Each side wall of an indexing drive needs a part that closes a Ø140 bore, centred 2 below the shaft axis, and carries one end of the camshaft, 300 a year in all. Taking the wall's seat as zero, the bearing's Ø80 cup lies from 3 to 19 inward. A ring with an M90 × 2 thread, 12 long, screws in from outside to preload it, and a small clamp beside the ring needs an M5 thread 51 from the shaft axis. Round the bore's centre the wall has six M8 threads on Ø166, one of them straight above, within a recess Ø189, and on one side a plate crosses 28 outside the seat. During setting, the shaft must shift at least 0.2 mm each way horizontally, then stay put. The shaft pushes outward with 6.2 kN, and 12.5 at a start, while oil splashes behind.

To shift the shaft without slides, I put the bearing bore 2 mm off the spigot's centre, straight above it. Turning the cover 7° then moves the shaft 2 sin 7° = 0.24 mm sideways and hardly changes its height. Six slots, 9 wide, allow that swing round the M8 screws, which share 12.5 kN at about 2.1 kN each.

Grey iron suits the shape: a Ø186 flange, 12 thick, with a Ø140 boss up to 22 for the ring's thread. At 300 a year one simple pattern pays. The spigot is turned first, and the bearing bore and thread are then cut off centre together.

Two Ø8 holes take a pin spanner for turning, and two M8 threads jack the cover out. An O-ring in the 24 mm spigot keeps the oil in at any setting. Three M5 threads on the boss are spare fixings for a sensor.

The part in FreeCAD (millimetres):

```python
"""Eccentric cover. About its spigot, with the flange's seat at z = 0; the bearing lies off centre toward +y."""

import math

import FreeCAD as App
import Part
from FreeCAD import Vector

SLIP = 0.03  # off a spigot or key that is pushed home by hand
LEAD, EDGE = 1, 0.5  # lead-in chamfer, broken edge
PITCH = {4: 0.7, 5: 0.8, 6: 1, 8: 1.25, 10: 1.5, 12: 1.75, 14: 2}
CLEAR = {4: 4.5, 5: 5.5, 6: 6.6, 8: 9, 10: 11, 12: 13.5}
TAPPED = {"ring": (14, 21), "lifting": (14, 28), "pad": (14, 21), "side": (12, 21), "bearing cover": (10, 20), "post flange": (8, 17), "plate": (6, 10), "eccentric": (8, 13.5),
          "table": (12, 23), "cap": (6, 10), "post": (5, 10), "sensor": (5, 10), "lock": (5, 10), "grease": (6, 8), "shaft": (6, 16), "puller": (10, 15)}  # blind threads: size, and depth
INPUT_BEARING = (40, 80, 19.75, 18, 16)  # 30208
ECCENTRIC_RING = (135, 3)
RING_GROOVE_W = 4
ECCENTRIC_RING_Z = -8
ECCENTRIC = 2  # the swing of the slots moves the shaft 0.24 sideways each way
ECCENTRIC_D, ECCENTRIC_T, ECCENTRIC_BOSS_D, ECCENTRIC_H, ECCENTRIC_PCD, SLOT_SWING = 186, 12, 140, 22, 166, 7
SIDE_BORE, ECCENTRIC_SPIGOT_L, ECCENTRIC_MOUTH, ADJUSTER_RELIEF = 140, 24, (86, 3), (90.5, 4)
JACK_AT, TURNING_AT, TURNING_HOLE = 114, 124, 8  # pairs of jacking threads and of spanner holes in the flange
SENSOR_PCD, LOCK_R = 116, 51
ADJUSTER_D = 90
ADJUSTER_THREAD_L = 12


def pos(x, y, z):
    return App.Placement(Vector(x, y, z), App.Rotation())


def turn(angle):
    return App.Placement(Vector(0, 0, 0), App.Rotation(Vector(0, 0, 1), angle))


def polar(r, angle):
    a = math.radians(angle)
    return Vector(r * math.cos(a), r * math.sin(a), 0)


def circle_of(pcd, count, start=0):
    return [turn(start + 360 * k / count) * pos(pcd / 2, 0, 0) for k in range(count)]


def drilled(d, depth):
    """The tap drill goes three pitches past a blind thread, and from M14 two."""
    return depth + (3 if d < 14 else 2) * PITCH[d]


def tapped(d, depth):
    """A blind tapped hole down from z = 0: countersink, thread, and the tap drill with its point."""
    core, floor = (d - PITCH[d]) / 2, drilled(d, depth)
    sink = sunk(d) - d / 2
    down = Vector(0, 0, -1)
    countersink = Part.makeCone(sunk(d), d / 2, sink, Vector(0, 0, 0), down)
    thread = Part.makeCylinder(d / 2, depth - sink, Vector(0, 0, -sink), down)
    drill = Part.makeCylinder(core, floor - depth, Vector(0, 0, -depth), down)
    point = Part.makeCone(core, 0, 0.6 * core, Vector(0, 0, -floor), down)
    return countersink.multiFuse([thread, drill, point])


def tap(places, name):
    return [tapped(*TAPPED[name]).transformed(place.toMatrix()) for place in places]


def sunk(d):
    """The radius of the countersink at the mouth of a thread."""
    return d / 2 + PITCH[d] / 4


def groove_d(ring):
    """The floor of an O-ring's groove, which stretches it a little."""
    return ring[0] + 0.2


def ring_groove(ring, z):
    """The groove for an O-ring in a spigot, with its middle at z."""
    base = Vector(0, 0, z - RING_GROOVE_W / 2)
    outer = Part.makeCylinder(ring[0] / 2 + ring[1], RING_GROOVE_W, base)
    return outer.cut(Part.makeCylinder(groove_d(ring) / 2, RING_GROOVE_W, base))


def rims(part, *circles):
    """The round edges of a turned piece, each named by its diameter and height."""
    return [e for e in part.Edges if isinstance(e.Curve, Part.Circle)
            and any(abs(2 * e.Curve.Radius - d) < 0.2 and abs(e.Curve.Center.z - z) < 0.01 for d, z in circles)]


def eccentric_screws():
    return circle_of(ECCENTRIC_PCD, 6, 30)


def flange_holes(angle):
    return [pos(0, 0, ECCENTRIC_T) * p for p in circle_of(ECCENTRIC_PCD, 2, angle)]


def sensor_holes():
    return [pos(0, ECCENTRIC, ECCENTRIC_H) * p for p in circle_of(SENSOR_PCD, 4, 180)[:3]]


def slot():
    """A curved slot through the flange, about the x axis."""
    r, w, s = ECCENTRIC_PCD / 2, CLEAR[8] / 2, SLOT_SWING
    arcs = [
        Part.Arc(polar(r + w, -s), polar(r + w, 0), polar(r + w, s)),
        Part.Arc(polar(r + w, s), polar(r, s) + polar(w, s + 90), polar(r - w, s)),
        Part.Arc(polar(r - w, s), polar(r - w, 0), polar(r - w, -s)),
        Part.Arc(polar(r - w, -s), polar(r, -s) + polar(w, -s - 90), polar(r + w, -s)),
    ]
    return Part.Face(Part.Wire([a.toShape() for a in arcs])).extrude(Vector(0, 0, ECCENTRIC_T))


LOCK_HOLE = pos(0, ECCENTRIC + LOCK_R, ECCENTRIC_H)

thread_z = ECCENTRIC_H - ADJUSTER_THREAD_L
cover = Part.makeCylinder((SIDE_BORE - SLIP) / 2, ECCENTRIC_SPIGOT_L, Vector(0, 0, -ECCENTRIC_SPIGOT_L))
cover = cover.multiFuse([
    Part.makeCylinder(ECCENTRIC_D / 2, ECCENTRIC_T),
    Part.makeCylinder(ECCENTRIC_BOSS_D / 2, ECCENTRIC_H),
]).removeSplitter()
cover = cover.cut(Part.makeCylinder(INPUT_BEARING[1] / 2, ECCENTRIC_SPIGOT_L + ECCENTRIC_H, Vector(0, ECCENTRIC, -ECCENTRIC_SPIGOT_L)))
cover = cover.cut(Part.makeCylinder(ADJUSTER_D / 2, ADJUSTER_THREAD_L, Vector(0, ECCENTRIC, thread_z)))
cover = cover.cut(Part.makeCylinder(ADJUSTER_RELIEF[0] / 2, ADJUSTER_RELIEF[1], Vector(0, ECCENTRIC, thread_z - ADJUSTER_RELIEF[1])))
# the boring tool's run-out
cover = cover.cut(Part.makeCylinder(ECCENTRIC_MOUTH[0] / 2, ECCENTRIC_MOUTH[1], Vector(0, 0, -ECCENTRIC_SPIGOT_L)))
cover = cover.removeSplitter()

cover = cover.makeChamfer(LEAD, rims(cover, (SIDE_BORE, -ECCENTRIC_SPIGOT_L), (INPUT_BEARING[1], thread_z - ADJUSTER_RELIEF[1])))
cover = cover.makeChamfer(EDGE, rims(cover, (ECCENTRIC_D, 0), (ECCENTRIC_D, ECCENTRIC_T), (ECCENTRIC_BOSS_D, ECCENTRIC_H)))
cover = cover.makeChamfer(EDGE / 2, rims(cover, (ADJUSTER_D, ECCENTRIC_H)))
cover = cover.cut(ring_groove(ECCENTRIC_RING, ECCENTRIC_RING_Z))

cuts = [slot().transformed(App.Placement(Vector(0, 0, 0), p.Rotation).toMatrix()) for p in eccentric_screws()]
for p in flange_holes(JACK_AT):  # M8 for jacking screws
    cuts.append(Part.makeCylinder(8 / 2, ECCENTRIC_T, p.Base, Vector(0, 0, -1)))
for p in flange_holes(TURNING_AT):  # for the pin spanner
    cuts.append(Part.makeCylinder(TURNING_HOLE / 2, ECCENTRIC_T, p.Base, Vector(0, 0, -1)))
cuts += tap(sensor_holes(), "sensor") + tap([LOCK_HOLE], "lock")

result = cover.cut(cuts).removeSplitter()
Part.show(result)
```
